- Closes the front of the back cover on a powered shoulder exoskeleton, and carries cover and circuit boards on the spine tube.
- Datum: x from the tube's centre line, z up from the belt's lower edge, in mm.
- Tube: flat front 40 wide, z 12 to 414. M5 threads at x ±12, z 31, 71, 111, 151; an M5 bolt at (0, 319).
- M3 screws: cover (±30, 22), (±30, 212), (±40, 423); board posts (±26, 229 and 283), (±28, 373 and 408). Tapping screws, 2.9 mm: splash wall (±50, 426).
- Cover's outer half-width: 36 from its foot at z 8 up to z 350, 40 at 386, 57 at 422. Its rim carries a moulding stub, 10 high and 1.3 thick, at z 250 on one side.
- The yoke crosses this plane. At its lowest it is 36 wide at z 416 and 72 just under z 436, where it spreads to 164.
- Carries about 1 kg; sweat and dust.
- 150 a year.

Every neighbour meets this piece in one plane, so it can be a flat blank: 1.5 mm 5052, laser cut with all its holes and anodised against sweat. No bend or second set-up is needed.

The edge stays 72 wide up the column, then flares with the cover to 128 at z 432. A notch in the top, 76 wide narrowing to 44 at z 414, leaves the lowered yoke 2 mm below and over 3 mm at each side.

Five windows, 34 wide, take out weight. The 40 mm tube behind overlaps them by 3 mm a side, so they let no dirt in. The bars between and below them carry the belt's holes and the M5 bolt. Holes are 5.5 and 3.4, plain clearance.

Each long edge has a notch 2 mm deep and 14 high at z 250. The cover's stub needs only one, but with two the plate fits either way round.

CAD program (build123d, mm):

```python
"""Spine plate."""

from build123d import *

CLEAR = {3: 3.4, 4: 4.5, 5: 5.5}  # ISO 273 clearance holes
GATE_T = 1.3
GATE_ROOM = 14
GATE_PLAY = 0.7
TUBE_Z = (12, 414)
TUBE_FRONT = 4
PLATE_T, PLATE_TOP = 1.5, 432
PLATE_FRONT = TUBE_FRONT + PLATE_T
BACK_STOP_Z = 319
NUT_PITCH = 24
BELT_SCREW_Z, BELT_STEP = (31, 111), 40  # for a short back the belt goes on a step higher: 387 to 507 from belt to shoulder
COVER_HALF = 36
COVER_Z = (8, 457)
COVER_GATE_Z = 250
WALL_SCREWS = [(-50, 426), (50, 426)]
COVER_SCREWS = [(s * x, z) for x, z in ((30, 22), (30, 212), (40, 423)) for s in (-1, 1)]
POWER_BOARD_Z = 256
POWER_HOLES = [(x, y) for x in (-26, 26) for y in (-27, 27)]
MAIN_BOARD_Z = 404
MAIN_HOLES = [(x, y) for x in (-28, 28) for y in (-31, 4)]
TONGUE_HALF = 18
CUT = Mode.SUBTRACT
PLANES = {"z": (Plane.XY, 1), "y": (Plane.XZ, -1), "x": (Plane.YZ, 1)}


def mirrored(half):
    """The corners of a symmetric outline from those of its right half."""
    return [*half, *[(-x, *rest) for x, *rest in reversed(half)]]


def discs(d, *centres):
    with BuildSketch() as sketch:
        with Locations(*(centres or [(0, 0)])):
            Circle(d / 2)
    return sketch.sketch


def outline(corners):
    """A polygon; the third number of a corner is its radius."""
    with BuildSketch() as sketch:
        area = sum(a[0] * b[1] - b[0] * a[1] for a, b in zip(corners, [*corners[1:], corners[0]]))
        Polygon(*[c[:2] for c in corners[::1 if area > 0 else -1]], align=None)
        for x, y, r in (c for c in corners if len(c) == 3 and c[2]):
            fillet(sketch.vertices().sort_by_distance((x, y, 0))[0], r)
    return sketch.sketch


def rect(x0, x1, y0, y1, r=0):
    return outline([(x0, y0, r), (x1, y0, r), (x1, y1, r), (x0, y1, r)])


def prism(sketch, start, end, along="z", mode=Mode.ADD):
    """Extrudes a sketch in (x, y) along z, in (x, z) along y, or in (y, z) along x."""
    plane, sign = PLANES[along]
    return extrude(plane.offset(sign * min(start, end)) * sketch, abs(end - start), dir=plane.z_dir * sign, mode=mode)


def holes(d, centres, start, end, along="z"):
    prism(discs(d, *centres), start, end, along, CUT)


def pair(pitch, height=0):
    return [(-pitch / 2, height), (pitch / 2, height)]


BELT_SCREWS = [p for z in BELT_SCREW_Z for p in pair(NUT_PITCH, z)]
BELT_NUTS = [(x, z + step) for step in (0, BELT_STEP) for x, z in BELT_SCREWS]
BOARD_POSTS = [(x, y + POWER_BOARD_Z) for x, y in POWER_HOLES] + [(x, y + MAIN_BOARD_Z) for x, y in MAIN_HOLES]
PLATE_NOTCH = [(TONGUE_HALF + 20, PLATE_TOP, 2), (TONGUE_HALF + 4, TUBE_Z[1], 2)]  # for the yoke's tongue

with BuildPart() as plate:
    prism(outline(mirrored([(COVER_HALF, COVER_Z[0], 3), (COVER_HALF, 372, 60), (45, 406, 40), (64, PLATE_TOP, 2), *PLATE_NOTCH])), TUBE_FRONT, PLATE_FRONT, "y")
    for low, high in ((40, 62), (80, 102), (120, 142), (160, 305), (333, 400)):  # the tube closes these windows
        prism(rect(-17, 17, low, high, 6), TUBE_FRONT, PLATE_FRONT, "y", CUT)
    for x, z in pair(2 * COVER_HALF, COVER_GATE_Z):  # for the cover's gate, either way round
        prism(Pos(x, z) * rect(-GATE_T - GATE_PLAY, GATE_T + GATE_PLAY, -GATE_ROOM / 2, GATE_ROOM / 2, 1), TUBE_FRONT, PLATE_FRONT, "y", CUT)
    holes(CLEAR[3], COVER_SCREWS + BOARD_POSTS + WALL_SCREWS, TUBE_FRONT, PLATE_FRONT, "y")
    holes(CLEAR[5], [(0, BACK_STOP_Z), *BELT_NUTS], TUBE_FRONT, PLATE_FRONT, "y")

result = plate.part
```
